A robot's wheel leg is hollow on its inner side, where the motor's cable runs from the axle to the pivot. Water and stones must be kept out of the hollow. Heights are from the leg's inner face, positions from the axle.

- The leg's outline has radius 42 round the axle and 50 round the pivot, 160.6 mm away, joined by tangents. Its rim is 3 mm wide. The pivot's boss has radius 31.5; the hollow runs right round it, and the cable enters it by a slot 14 mm wide that is open to the inner face.
- The hollow is 15 mm deep at the axle. Its floor has two M3 threads, 22 mm to each side of the axle.
- The axle's nut, with a 26 mm flange, lies inside. The 6 mm cable leaves the axle's end, bends toward the pivot while standing up to 18.5 mm proud, and dips back into the hollow within 50 mm.
- Beyond 70 mm from the axle the robot's flank passes 3 mm from the leg.
- It comes off whenever the wheel does, once the leg is off the robot. 24 a year.

The cable's bend decides the height: it stands 18.5 mm proud, so the cap is 21 mm high with a 2 mm roof. The cap follows the leg's outline, stays within 60 mm of the axle and tapers toward its top, so it catches less on kerbs. From there on the cover is only a 2 mm tail, sunk flush into the hollow, because the flank leaves no room for more.

The tail runs right round the pivot's boss. It and its sunk plate under the cap keep 2 mm to rim and boss, as room for a seal. Under the cap an oval opening, 62 mm wide at the axle, leaves room for the nut and lets the cable dip back.

A tail that ended beside the boss would leave three quarters of the 15.5 mm wide ring round it open to water and grit. The cap's edge can't seal on the rim either, because the posts keep the screws from pressing it down. So a strip of closed-cell EPDM foam, 3 mm thick and 6 mm wide, is glued to the hollow's walls, flush with the inner face, all the way round rim and boss, and the cover's edge squeezes it to 2 mm. Before that, a plug of the same foam, 16 mm wide and 20 mm deep, is glued into the slot above the cable, and the strip runs across it. The plug is 5 mm thick, so it fills the boss's 4.5 mm wall and bears on the flange of the pivot's shaft.

The foam centres the tail before the screws are tightened, and holds its free end: 35 kPa on 1160 mm² of edge, at a friction of 0.4, gives 16 N for a tail of 17 g. Since the ring is closed, the cover hangs on the cable when it comes off, until the cable is unplugged.

Two 10 mm posts reach from the cap's roof to the floor of the hollow. The M3 heads sit deep inside them on 3 mm of plastic, so short screws do, and the posts carry the clamping force.

A thin hood with a sunk tail and inner posts would need several set-ups or a mould. At 24 a year I print it in PA12, which is tough enough for stones.

The model, in build123d:

```python
"""Rocker cover; origin on the axle at the leg's inner face, y toward the pivot, z into the hollow, so the cap stands toward -z."""

import math
from build123d import *

def sin(angle):
    return math.sin(math.radians(angle))


def cos(angle):
    return math.cos(math.radians(angle))


def pairs(x, y):
    return [(-x, y), (x, y)]


CLEAR = {3: 3.4, 4: 4.5, 5: 5.5, 6: 6.6, 8: 9.0}  # ISO 273 medium
WHEEL_R = 100
PIVOT_Z = 233
DROP = PIVOT_Z - WHEEL_R
ROCKER_TRAIL = 90
ROCKER_L = math.hypot(ROCKER_TRAIL, DROP)
LEG_TOP_R = 50
LEG_END_R = 42
LEG_WALL = 3
LEG_BOSS_R = 31.5
POCKET_DEPTH = 15
CAP_H, CAP_R, CAP_TIP_R, CAP_RIM, CAP_BEVEL, CAP_WALL = 21, 60, 44, 12, 10, 2
CAP_SCREWS = pairs(22, 0)
SEAL_GAP = 2  # to rim and boss; squeezes a 3 mm foam strip that is glued to the hollow's walls
UP = (Align.CENTER, Align.CENTER, Align.MIN)
DOWN = (Align.CENTER, Align.CENTER, Align.MAX)
CUT = Mode.SUBTRACT


def holes(plane, points, d, depth):
    """Holes that go into the piece against the plane's normal."""
    with Locations(plane), Locations(*points):
        Cylinder(d / 2, depth, align=DOWN, mode=CUT)


def belt_line(top, top_r, end, end_r):
    """Two circles on the y axis and their common tangents."""
    lean = math.degrees(math.asin((top_r - end_r) / (top - end)))
    touch = [(top_r * cos(lean), top - top_r * sin(lean)), (end_r * cos(lean), end - end_r * sin(lean))]
    (ax, ay), (bx, by) = touch
    with BuildSketch() as sketch:
        with BuildLine():
            ThreePointArc((ax, ay), (0, top + top_r), (-ax, ay))
            Line((-ax, ay), (-bx, by))
            ThreePointArc((-bx, by), (0, end - end_r), (bx, by))
            Line((bx, by), (ax, ay))
        make_face()
    return sketch.sketch


def arm_outline(length, inset=0):
    return belt_line(0, LEG_TOP_R - inset, -length, LEG_END_R - inset)


length = ROCKER_L

def cap(wall):
    with BuildPart() as solid:
        for z, inset in ((-wall, wall), (wall / 3 - CAP_RIM, wall), (wall - CAP_H, CAP_BEVEL + wall / 2)):
            with BuildSketch(Plane.XY.offset(z)), Locations((0, length)):
                add(arm_outline(length, inset))
        loft(ruled=True)
        Cone(CAP_TIP_R - 1.3 * wall, CAP_R - 1.3 * wall, CAP_H, align=DOWN, mode=Mode.INTERSECT)
    return solid.part

with BuildPart() as part:
    add(cap(0))
    add(cap(CAP_WALL), mode=CUT)
    with BuildSketch(), Locations((0, length)):
        add(arm_outline(length, LEG_WALL + SEAL_GAP))
        Circle(LEG_BOSS_R + SEAL_GAP, mode=CUT)  # the tail runs right round the boss
    extrude(amount=CAP_WALL)
    extrude(belt_line(20, 30, 0, 31), CAP_WALL, both=True, mode=CUT)
    with Locations(*((x, y, CAP_WALL - CAP_H) for x, y in CAP_SCREWS)):
        Cylinder(5, CAP_H - CAP_WALL + POCKET_DEPTH, align=UP)
    holes(Plane.XY.offset(POCKET_DEPTH - 3), CAP_SCREWS, 6.6, CAP_H + POCKET_DEPTH)
    holes(Plane.XY.offset(POCKET_DEPTH), CAP_SCREWS, CLEAR[3], 3)

result = part.part
```
